At the tip of a welding torch, one piece must join the copper neck to the contact tip, carrying 250 A and a 1.2 mm wire, and let the argon out into the nozzle round it. From the neck's end face forward: the neck has an M10 x 1 thread, 14 mm deep, and is 15 mm across. The contact tip has an M6 thread 8 mm long, and its shoulder must sit at 40 mm. The nozzle is not live and must not be touched. It is 12 mm inside from 17 to 29 mm and 13 mm beyond. With the nozzle unscrewed, its seat still covers everything up to 28 mm. The piece goes in and out through that seat, whose M15 x 1 thread is 13.9 mm inside. Heat and spatter wear the piece out, so it is changed in the cell with a spanner. New robots take 5,000 a year.

It is turned from brass bar, C360, which carries the current and cuts fine threads quickly, as a wearing part should. A 13.5 mm shoulder bears on the neck's end, so current passes there as well as through the M10 thread.

Ahead of the shoulder the body is 9.5 mm across, which keeps 1.25 mm of air to the nozzle. A 5 mm bore leads gas and wire and is also the tapping size for the contact tip. One 2.5 mm hole drilled straight across at 26 mm gives two gas ports. Together they have 9.8 mm², about half of the free bore, so both sides get a like share.

Two flats for an 8 mm spanner start at 28 mm, just where the nozzle's seat ends. They leave 37 mm² round the M6 thread, or 250 / 37 = 6.8 A/mm² over a few millimetres.

The part in CadQuery (millimetres):

```python
"""Gas diffuser. z runs forward, and the neck's end face, from which the brief counts, is at z = 82."""

import cadquery as cq

LEAD = 0.3
GROOVE_WIDTH = 2
GROOVE_DEPTH = 1.15

NECK_END = 82
NECK_THREAD = 10
SEAT_END = 110
NOZZLE_END = 143
TIP_END = NOZZLE_END - 1
TIP_LENGTH = 28
TIP_THREAD = 8
TIP_SEAT = TIP_END - TIP_LENGTH + TIP_THREAD

START = NECK_END - 12
COLLAR_END = NECK_END + 8
NECK_R = NECK_THREAD / 2
COLLAR_R = 13.5 / 2
BODY_R = 9.5 / 2
BORE_R = 5 / 2

# half section of (radius, z), every outer edge chamfered
diffuser = (
    cq.Workplane("XZ")
    .polyline([
        (BORE_R + LEAD, START),
        (NECK_R - LEAD, START),
        (NECK_R, START + LEAD),
        (NECK_R, NECK_END - GROOVE_WIDTH),
        (NECK_R - GROOVE_DEPTH, NECK_END - GROOVE_WIDTH),
        (NECK_R - GROOVE_DEPTH, NECK_END),
        (COLLAR_R - LEAD, NECK_END),
        (COLLAR_R, NECK_END + LEAD),
        (COLLAR_R, COLLAR_END - LEAD),
        (COLLAR_R - LEAD, COLLAR_END),
        (BODY_R, COLLAR_END),
        (BODY_R, TIP_SEAT - LEAD),
        (BODY_R - LEAD, TIP_SEAT),
        (BORE_R, TIP_SEAT),
        (BORE_R, START + LEAD),
    ])
    .close()
    .revolve(360, (0, 0, 0), (0, 1, 0))
)

# flats for an 8 mm spanner
flats_length = TIP_SEAT - 6 - SEAT_END
flats = (
    cq.Workplane("XY", origin=(0, 0, SEAT_END + flats_length / 2))
    .pushPoints([(5, 0), (-5, 0)])
    .box(2, 18, flats_length)
)
diffuser = diffuser.cut(flats)

# contact tip thread
contact_tip = cq.Workplane("XY", origin=(0, 0, TIP_SEAT)).circle(6 / 2).extrude(-(TIP_THREAD + 2))
diffuser = diffuser.cut(contact_tip)

# gas ports
gas_ports = cq.Workplane("YZ", origin=(0, 0, TIP_SEAT - 14)).circle(2.5 / 2).extrude(6, both=True)
diffuser = diffuser.cut(gas_ports)

result = diffuser
```
